Right half of a toy's lift gearbox; a left half closes it. Positions (y,z) in mm, y rearward, z above ground; depth d from the seam to the right.

- Chassis floor z=22; ribs with faces at y=22.85 and y=104.15 locate the case between them. Behind y=104 its underside lies at z=30.5, where it closes the pocket of a nut at y=113. Foot screw 2.6 mm at y=96, d=25, on a boss at z=28.
- Motor on the seam: axis z=46.1, from y=87.2 to 114.2, can 24 across, 18.3 over its flats, end bosses 6 and 10; two leads leave to the right.
- Fixed pins ending at d=18.2: 2 mm at (77.7,33.6), gear face d=2.5; 3 mm at (61.9,38.2), pinion face d=5; the 28 mm wheel on the same gear lies wholly in the left half.
- Turning 4 mm spindle at (42.7,39.9) to d=21.3, gear 30 across, 34 N on this side.
- An output sector, radius 25.8 about (40,71), d=7.3 to 17.3, dips in from above.
- Left half's 2.6 mm screws: (27.7,26.8), (99.3,26.8).
- Greased; 50,000 yearly.

The case has to hold three gear axes and a motor in line, so one moulding locates them all. ABS keeps its size, and the loads are small.

The side wall is 1.5 mm. It follows the gears closely, and the underside steps up to z = 30.5 behind y = 104. Each fixed pin sits in a collar that is closed by the side wall. The collar spaces its gear by 0.2 mm, and a rib braces it to the bottom wall.

The spindle turns in a boss with a 4.1 mm bore, 3.3 mm long. The lead-in takes 0.3 mm of that, and the spindle ends 0.1 mm short with a 0.3 mm chamfer, so 2.6 mm bears: 34 / (4 x 2.6) = 3.3 MPa, fine for plain ABS at this slow speed.

Walls at both ends hold the motor's bosses as half rounds, and a shelf supports its flat. A round window of 26.3 mm radius lets the sector in, and an opening in the side passes the leads. The screw bosses stand 1.2 mm past the seam to locate the other half.

The part in build123d (millimetres):

```python
"""Right lift case. x points rearward, y up from the ground and z to the right from the seam: the brief's y, z and d.

LIFT_SIDES, CLUTCH_ENDS, the first numbers of LIFT_LUGS and the names that end in _X count across the truck from its middle, 1 mm left of the seam.
"""

from math import acos, atan2, cos, degrees, dist, radians, sin, tan
from build123d import *

WALL = 2
CASE = 1.5
RIB = 1.1
DRAFT, PIN_DRAFT = 1, 0.6
SLIP = 0.04
SCREW = 2.6
PILOT = 2.1
SMALL_PILOT = 1.8
SPIGOT = 1.2
FLOOR = 20
INNER_FLOOR = FLOOR + WALL
NUT_ROOF = 30.5
MOTORS = {130: (20, 15, 25, (6, 1.6), (10, 2), (2, 9.5)), 260: (24, 18.3, 27, (6, 1.5), (10, 2), (2, 13)), 380: (28, 28, 38, (10, 2), (10, 3), (2.3, 11))}


def polar(r, angle, at=(0, 0)):
    return at[0] + r * cos(radians(angle)), at[1] + r * sin(radians(angle))


def bearing_of(a, b):
    return degrees(atan2(b[1] - a[1], b[0] - a[0]))


def centres(stage):
    return stage[0] * (stage[1] + stage[2]) / 2


HINGE = (40, 71)
WORM_M = 0.6
WORM_TEETH = 30
WORM_D = 7
LIFT_STAGES = ((0.5, 11, 55), (0.8, 12, 36), (1.25, 10, 40))
CLUTCH = polar(centres(LIFT_STAGES[2]), -85, HINGE)
LIFT_FIRST = polar(centres(LIFT_STAGES[1]), -5, CLUTCH)
WORM_WHEEL = polar(centres(LIFT_STAGES[0]), -16, LIFT_FIRST)
WORM = (WORM_WHEEL[0], WORM_WHEEL[1] + (WORM_M * WORM_TEETH + WORM_D) / 2)
LIFT_SPLIT, LIFT_SIDES, LIFT_FACE, LIFT_ENDS, LIFT_ROOF = 1, (-14.1, 20.6), WORM[0] + 9.5, (23, 104), 53.3
LIFT_SCREWS, LIFT_LUGS = [(LIFT_ENDS[0] + 4.7, 26.8), (LIFT_ENDS[1] - 4.7, 26.8)], [(-19.5, 40), (26, 96)]
WORM_WHEEL_X = (-8.2, -1.5, 3.5)
FIRST_LIFT_X = (-8.2, -3.8, 6)
LIFT_PIN_X, LIFT_PIN_L, LIFT_PIN_D = -12.8, 32, (2, 3)  # the gears' pins reach from wall to wall
SECTOR_X = 8.3
CLUTCH_D = 4
CLUTCH_ENDS = (-13.9, 22.3)


def rect(x0, x1, y0, y1, r=0):
    with BuildSketch() as s:
        with Locations(((x0 + x1) / 2, (y0 + y1) / 2)):
            Rectangle(abs(x1 - x0), abs(y1 - y0))
        if r:
            fillet(s.vertices(), r)
    return s.sketch


def disc(at, d):
    with BuildSketch() as s:
        with Locations(at):
            Circle(d / 2)
    return s.sketch


def outline(*points):
    """A polygon; a third number rounds that corner."""
    if sum(a[0] * b[1] - b[0] * a[1] for a, b in zip(points, points[1:] + points[:1])) < 0:
        points = points[::-1]
    with BuildSketch() as s:
        Polygon(*[p[:2] for p in points], align=None)
        for p in points:
            if len(p) > 2:
                fillet(s.vertices().sort_by_distance((*p[:2], 0))[0], p[2])
    return s.sketch


def hull(*circles):
    """A taut band round circles (x, y, r), given anticlockwise."""
    pairs = list(zip(circles, circles[1:] + circles[:1]))
    normals = [bearing_of(a, b) - degrees(acos((a[2] - b[2]) / dist(a[:2], b[:2]))) for a, b in pairs]
    with BuildSketch() as s:
        with BuildLine():
            for (a, b), before, n in zip(pairs, normals[-1:] + normals[:-1], normals):
                ThreePointArc(*[polar(a[2], t, a) for t in (before, before + (n - before) % 360 / 2, n)])
                Line(polar(a[2], n, a), polar(b[2], n, b))
        make_face()
    return s.sketch


def inset(sketch, by):
    with BuildSketch() as s:
        add(sketch)
        if by:
            offset(amount=-by, kind=Kind.INTERSECTION)
    return s.sketch


def pad(sketch, z0, z1, draft=DRAFT, mode=Mode.ADD, past=0, within=None):
    """An extrusion that has the sketch's size at z0 and tapers toward z1; it may begin past z0."""
    way, solids = (1 if z1 > z0 else -1), []
    for face in sketch.faces():
        solid = Solid.extrude(Pos(0, 0, z0 - way * past) * face, (0, 0, z1 - z0 + way * past))
        if draft:
            solid = solid.draft([f for f in solid.faces() if abs(f.normal_at().Z) < 0.01], Plane((0, 0, z0), z_dir=(0, 0, way)), draft)
        solids += (solid & within).solids() if within else [solid]
    add(solids, mode=mode)


def pocket(sketch, z0, z1, draft=DRAFT):
    pad(sketch, z0, z1, draft, Mode.SUBTRACT)


def rib(x0, x1, y0, y1, root, tip, within=None):
    """A rib that has these sizes at its tip."""
    pad(rect(x0, x1, y0, y1), tip, root, -PIN_DRAFT, within=within)


def pegs(points, d, z0, z1, draft=PIN_DRAFT, mode=Mode.ADD, within=None):
    """Round pegs, d across at z0, that taper toward z1."""
    h = abs(z1 - z0)
    axes = [Plane((*p[:2], z0), x_dir=(1, 0, 0), z_dir=(0, 0, z1 - z0)) for p in points]
    solids = [Solid.make_cone(d / 2, d / 2 - h * tan(radians(draft)), h, a) if draft else Solid.make_cylinder(d / 2, h, a) for a in axes]
    add([s for p in solids for s in (p & within).solids()] if within else solids, mode=mode)


def holes(points, d, z0, z1, draft=0):
    pegs(points, d, z0, z1, draft, Mode.SUBTRACT)


def ties(points, reach, half, root, tip, within=None):
    """Webs that join bosses to the wall; reach is (x, y) from each boss into that wall."""
    for x, y in points:
        rib(*(sorted((x, x + reach[0])) if reach[0] else (x - half, x + half)), *(sorted((y, y + reach[1])) if reach[1] else (y - half, y + half)), root, tip, within)


def rod(a, b, d, mode=Mode.ADD):
    add(Solid.make_cylinder(d / 2, dist(a, b), Plane(a, z_dir=Vector(b) - Vector(a))), mode=mode)


def bosses(points, root, tip, screw=SCREW, through=False, within=None, depth=None):
    """Screw bosses with cored pilot holes and a lead-in."""
    way = 1 if tip > root else -1
    pegs(points, 2 * screw, tip, root, -PIN_DRAFT, within=within)
    holes(points, PILOT if screw == SCREW else SMALL_PILOT, tip, tip - way * depth if depth else root - way * 3 * through, PIN_DRAFT)
    holes(points, screw, tip, tip - way * 0.5, 35)


MOTOR_END = LIFT_FACE + MOTORS[260][2]
MOTOR_TOP = WORM[1] + MOTORS[260][1] / 2


def lift_plan(w):
    low, (front, step), rear = INNER_FLOOR + 0.1, LIFT_ENDS, MOTOR_END + 3.7
    box = outline((front, low, 4), (step, low, 4), (step, NUT_ROOF), (rear, NUT_ROOF, 2), (rear, MOTOR_TOP + 1.8, 2), (LIFT_FACE - 2, MOTOR_TOP + 1.8, 2), (LIFT_FACE - 8.5, LIFT_ROOF),
                  (LIFT_FIRST[0], LIFT_ROOF), CLUTCH, (front + 4, 38), (front, 31, 4))
    return inset(box, w) + [disc(at, d - 2 * w) for at, d in ((CLUTCH, 33.8), (LIFT_FIRST, 31.8))]


def lift_case(way):
    front, rear = MOTORS[260][3], MOTORS[260][4]
    outside, lug = LIFT_SIDES[way > 0] - LIFT_SPLIT, LIFT_LUGS[way > 0]
    floor, reach = outside - way * CASE, lug[0] - LIFT_SPLIT
    with BuildPart() as p:
        pad(lift_plan(0), 0, outside, PIN_DRAFT)
        pocket(lift_plan(1.4), 0, floor, PIN_DRAFT)
        # The motor's cradle: a wall at each end, and a shelf under its flat
        low = 2 * WORM[1] - MOTOR_TOP - 0.1
        rib(LIFT_FACE - 0.25 - RIB, LIFT_FACE - 0.25, WORM[1] - 5.5, MOTOR_TOP + 1, floor, 0)
        rib(MOTOR_END + 0.25, MOTOR_END + 2.8, low - 1, MOTOR_TOP + 1, floor, 0)
        rib(LIFT_FACE + 2, MOTOR_END + 1, low - 0.15 - RIB, low - 0.15, floor, 0)
        rod((LIFT_FACE - 3, WORM[1], 0), (LIFT_FACE + 1, WORM[1], 0), front[0] + 0.1, Mode.SUBTRACT)
        rod((MOTOR_END - 1, WORM[1], 0), (MOTOR_END + rear[1] + 0.5, WORM[1], 0), rear[0] + 0.1, Mode.SUBTRACT)
        # Each pin is seated in the side wall; a collar, braced to the bottom wall, spaces its gear
        for at, d, faces in zip((WORM_WHEEL, LIFT_FIRST), LIFT_PIN_D, (WORM_WHEEL_X, FIRST_LIFT_X)):
            face, end = faces[-(way > 0)] + way * 0.2 - LIFT_SPLIT, LIFT_PIN_X + LIFT_PIN_L * (way > 0) + way * 0.1 - LIFT_SPLIT
            pegs([at], d + 3.2, face, floor, -PIN_DRAFT)
            rib(at[0] - RIB / 2, at[0] + RIB / 2, INNER_FLOOR + 1, at[1], floor, face + way)
            holes([at], d + SLIP, end, end - way * 3)
            holes([at], d + SLIP, end - way * 3, face, -PIN_DRAFT)
            holes([at], d + 1, face, face + way * 0.5, 45)
        # Slotted foot
        pad(rect(lug[1] - 5, lug[1] + 5, FLOOR + 8, FLOOR + 10), outside, reach + way * 3.5, PIN_DRAFT)
        extrude(Plane.XZ.offset(-FLOOR - 7) * hull((lug[1], reach, SCREW / 2 + 0.15), (lug[1], reach + way * 5, SCREW / 2 + 0.3)), -4, mode=Mode.SUBTRACT)
    return p.part


def spindle_bearing(inner, outer):
    """A boss in a lift case's side for the clutch spindle, from and to across the truck."""
    way = 1 if outer > inner else -1
    pegs([CLUTCH], CLUTCH_D + 4.4, inner - LIFT_SPLIT, outer - LIFT_SPLIT, 0)
    holes([CLUTCH], CLUTCH_D + 0.1, inner - LIFT_SPLIT, outer - LIFT_SPLIT)
    holes([CLUTCH], CLUTCH_D + 0.7, inner - LIFT_SPLIT, inner - LIFT_SPLIT + way * 0.3, 45)


def sector_window():
    """The room in which the sector dips into the right case."""
    with BuildPart() as p:
        pegs([HINGE], 52.6, SECTOR_X - 0.4 - LIFT_SPLIT, LIFT_SIDES[1], -PIN_DRAFT)
    return p.part.solid()


outside = LIFT_SIDES[1] - LIFT_SPLIT
floor = outside - CASE
with BuildPart() as p:
    add(lift_case(1))
    add(sector_window(), mode=Mode.SUBTRACT)
    spindle_bearing(LIFT_SIDES[1] - CASE, CLUTCH_ENDS[1] + 0.1)
    for points, reach in ((LIFT_SCREWS, (0, -3.7)), (LIFT_SCREWS[:1], (-3.7, 0)), (LIFT_SCREWS[1:], (3.7, 0))):
        ties(points, reach, SCREW + 0.1, floor, 0, within=Solid.extrude(lift_plan(0.7).face(), (0, 0, outside)))
    bosses(LIFT_SCREWS, floor, -SPIGOT)
    pocket(rect(MOTOR_END - 6, MOTOR_END - 0.5, WORM[1] - 4.5, WORM[1] + 4.5, 1), floor, outside, 0)  # for the motor's leads

result = p.part
```
